A cutting torch is moved sideways on a round bar that slides in a block on the carriage.

Datum: the block's middle, bar at its zero setting; "out" is toward the torch.
- Bore: 20 mm reamed, 80 mm long. Travel 55 mm out and 25 mm in, with positive stops; no rotation.
- Upright pinion: 12 teeth, module 1, shifted +0.3, axis 15 mm in and 15.3 mm behind the bar's axis.
- An M8 screw from below at 0, with a 5.5 mm dog point reaching to 6.7 mm from the axis.
- Clamp screw on the front, 28 mm in.
- Hanger: 14 mm bore from 67 to 95 mm out, with a horizontal 4 mm cross pin at 73 mm and an M6 × 12 end screw over a 1.6 mm washer.
- Torch and holder: 12 N at 108 mm out, plus 5 N m of bending from handling.
- Dust, heat; 400 a year.

Bright C45 bar is turned at the ends, grooved, cut with teeth and then ground to 19.95 mm, which leaves 0.05 mm of play in the bore.

It is 195 mm long. At full reach its inner end still stands 5 mm beyond the block, so the whole bore keeps guiding it. The outer end steps down to 14 mm, and the step locates the hanger 2 mm clear of the block when the bar is fully in. The cross pin stops the hanger turning, and an M6 thread in the end takes its screw. Bending at this neck is 5 N m plus 12 N × 41 mm: 5.5 N m, or about 20 MPa.

The rack is cut straight into the rear of the bar: 31 gaps, enough for 80 mm of travel with a spare tooth or more at each end. Underneath, a groove 5.6 mm wide and 3.5 mm deep runs over the dog point. Its sides stop rotation and its ends stop the travel. The front stays plain for the clamp screw.

The model, in build123d:

```python
"""Cross bar, along z from the block's middle at the zero setting: -z is out, +y is down and +x is the front."""

from collections import namedtuple
from math import dist, pi, radians, tan
from build123d import *

Bore = namedtuple("Bore", "at way d depth kind lead pitch cone", defaults=("through", 0, None, 90))
Land = namedtuple("Land", "d end first last", defaults=(0, 0))
X, Y, Z = Vector(1, 0, 0), Vector(0, 1, 0), Vector(0, 0, 1)
COARSE = {3: 0.5, 4: 0.7, 5: 0.8, 6: 1, 8: 1.25, 10: 1.5}
FIT = 0.03  # play of a shaft in its reamed hole
RUN = 0.05  # play of the ground bar in the block's bore
LEAD = 0.5  # lead-in chamfers
END_PLAY = 0.2
MODULE, BACKLASH = 1, 0.08
CROSS_PIN = 4
BAR_D = 20
BAR_END = 100
BAR_SPIGOT = 14
OFFSET = (-55, 25)
KNOB_Y = 15
BAR_GAPS = (-10, 20)  # counted from the gap at the pinion
GUIDE_W = 5.6
GUIDE_DEPTH = 3.5
PIVOT_Y = -81
HANGER_W = 28
HANGER_PIN_Y = 8


def pitch_of(bore):
    return bore.pitch or COARSE[bore.d]


def tap_drill(bore):
    return round(bore.d - pitch_of(bore), 1)


def profile(start, *lands):
    """The (diameter, z) corners of a turned outside."""
    points = []
    for d, end, first, last in (Land(*land) for land in lands):
        (r0, z0), (r1, z1) = (c if isinstance(c, tuple) else (c, c) for c in (first, last))
        for point in ((d - 2 * r0, start), (d, start + z0), (d, end - z1), (d - 2 * r1, end)):
            if not points or dist(point, points[-1]) > 0.001:
                points.append(point)
        start = end
    return points


def axial(z, way, *sizes, **more):
    """A hole on the axis of a turned piece."""
    return Bore((0, 0, z), way * Z, *sizes, **more)


BAR_TIP = PIVOT_Y - HANGER_W / 2 + END_PLAY
CROSS_BAR = profile(BAR_TIP, (BAR_SPIGOT - FIT, PIVOT_Y + HANGER_W / 2, LEAD), (BAR_D - RUN, BAR_END, 0.3, 1))
CROSS_BAR_BORES = [axial(BAR_TIP, 1, 6, 12, "blind tap", 0.3), Bore((BAR_SPIGOT / 2, 0, PIVOT_Y + HANGER_PIN_Y), -X, CROSS_PIN, BAR_SPIGOT)]


def place(origin, z_dir=Z, x_dir=None):
    return Location(Plane(origin, x_dir=x_dir or (Y if abs(Vector(z_dir).X) > 0.01 else X), z_dir=z_dir))


def lathe_section(points):
    """The half section under a list of (diameter, z)."""
    corners = [(0, points[0][1]), *((d / 2, z) for d, z in points if d), (0, points[-1][1])]
    return Face(Wire.make_polygon([(r, 0, z) for r, z in corners]))


def bore_section(bore):
    d, depth, kind = bore.d, bore.depth, bore.kind
    mouth = [(d + 2 * bore.lead, 0), (d, bore.lead / tan(radians(bore.cone / 2)))] if bore.lead else [(d, 0)]
    if kind == "blind tap":
        floor = depth + 2 * pitch_of(bore)
        return [*mouth, (d, depth), (tap_drill(bore), depth), (tap_drill(bore), floor), (0, floor + 0.3 * tap_drill(bore))]
    if kind == "blind":
        return [*mouth, (d, depth), (0, depth + 0.3 * d)]
    return [*mouth, (d, depth + 0.3 * (kind in ("through", "ream", "tap")))]


def drill(bores):
    """Cuts the listed holes in the part that is being built."""
    for bore in bores:
        revolve(place(bore.at, bore.way) * lathe_section(bore_section(bore)), Axis(bore.at, bore.way), mode=Mode.SUBTRACT)


def outline(*corners):
    """A flat face through corners (x, y) or (x, y, radius)."""
    face = Face(Wire.make_polygon([c[:2] for c in corners]))
    for x, y, radius in (c for c in corners if len(c) == 3):
        face = face.fillet_2d(radius, [face.vertices().sort_by_distance((x, y, 0))[0]])
    return face if face.normal_at().Z > 0 else -face


def rack_gaps(gaps):
    """Tooth gaps of a rack along x whose pitch line is y = 0 and whose teeth point to +y."""
    half = [(pi * MODULE / 4 + BACKLASH / 2 + y * tan(radians(20)), y) for y in (-1.25 * MODULE, 1.2 * MODULE)]
    return [outline(*((k * pi * MODULE + x, y) for x, y in (*half, *((-x, y) for x, y in half[::-1])))) for k in range(gaps[0], gaps[1] + 1)]


with BuildPart() as bar:
    revolve(lathe_section(CROSS_BAR))
    teeth = Plane((MODULE - BAR_D / 2, 0, KNOB_Y), x_dir=Z, z_dir=-Y)
    extrude([teeth * gap for gap in rack_gaps(BAR_GAPS)], BAR_D / 2, both=True, mode=Mode.SUBTRACT)
    with BuildSketch(Plane.XZ.offset(-BAR_D / 2)):  # the guide screw runs in this groove, whose ends are the stops
        with Locations((0, -sum(OFFSET) / 2)):
            SlotCenterToCenter(OFFSET[1] - OFFSET[0], GUIDE_W, 90)
    extrude(amount=GUIDE_DEPTH, mode=Mode.SUBTRACT)
    drill(CROSS_BAR_BORES)

result = bar.part
```
